Job: close the cable window at the rear of a robot's base and carry everything that plugs in there. 1,000 a year.

Datum: the window's middle, x across, y up.
- Window 196 × 92 mm in a flat machined face of 232 × 124 mm. M5 threads in the face at x = ±35 and ±105, y = ±53. A rubber gasket lies between.
- Power socket: cut-out 35 × 85 mm, M4 screws on 32 × 103 mm, flange 43 mm wide and 4.5 mm thick.
- Signal socket: cut-out 35 × 65 mm, M4 screws on 32 × 83 mm, flange 43 mm wide and 4.5 mm thick.
- Gas union with an M14 × 1 thread.
- Inside: a circuit board of 44 × 60 mm with M3 screws on 35 × 51 mm, and a battery clip with one M4 screw.
- The board earths its cable screens through this piece.
- Plugs are pushed and pulled by hand, in dust and spatter.

All the fittings screw on from one side or the other, so the plate needs threads, and it must conduct. Zinc-plated mild steel, 4 mm thick, gives an M4 screw five turns and the gas union four, without nuts. The power socket's screws stand at y = ±51.5, outside the window, so they must end within the plate: M4 × 8 goes in 3.5 mm, and M4 × 10 would press on the base and lift the plate off its gasket. A laser cuts the outline and both cut-outs; the threads are drilled and tapped.

The plate is 226 × 120 mm, which covers the window with 15 mm to spare at each side and 14 mm above and below for the gasket. Eight clearance holes of 5.5 mm press it down evenly.

The sockets stand at x = −76 and −18. Their flanges are then 15 mm apart, and 23 mm of steel stays between the cut-outs. The board sits at x = 70, clear of both sockets and inside the window. Gas union and battery clip share the strip between, at x = 22 and 14.

The model, in CadQuery:

```python
"""Connector plate."""

import cadquery as cq

PLATE = (226, 120)
PLATE_THICK = 4
CLEARANCE = {5: 5.5}
SOCKET_SIZES = [(-76, (35, 85), (32, 103)), (-18, (35, 65), (32, 83))]  # x, cut-out, screws of heavy-duty housings: 16B for power, 10B for signals
BOARD_AT = (70, 12)
BOARD_SCREWS = (35, 51)
GAS_AT, CELL_CLIP_AT = (22, -32), (14, 14)

plate = (
    cq.Workplane("XY")
    .rect(*PLATE)
    .extrude(PLATE_THICK)
    .edges("|Z")
    .fillet(6)
)
for x, cutout, _ in SOCKET_SIZES:
    opening = (
        cq.Workplane("XY", origin=(x, 0, 0))
        .rect(*cutout)
        .extrude(PLATE_THICK)
        .edges("|Z")
        .fillet(2)
    )
    plate = plate.cut(opening)

# screws
plate = (
    plate.faces(">Z")
    .workplane(origin=(0, 0, 0))
    .rarray(70, 106, 4, 2)
    .hole(CLEARANCE[5])
)

# Threads at their major diameter
plate = plate.faces(">Z").workplane(origin=(0, 0, 0)).pushPoints([GAS_AT]).hole(14)
for x, _, pitch in SOCKET_SIZES:
    plate = (
        plate.faces(">Z")
        .workplane(origin=(x, 0, 0))
        .rarray(*pitch, 2, 2)
        .hole(4)
    )
plate = (
    plate.faces(">Z")
    .workplane(origin=(*BOARD_AT, 0))
    .rarray(*BOARD_SCREWS, 2, 2)
    .hole(3)
)
plate = plate.faces(">Z").workplane(origin=(0, 0, 0)).pushPoints([CELL_CLIP_AT]).hole(4)

result = plate
```
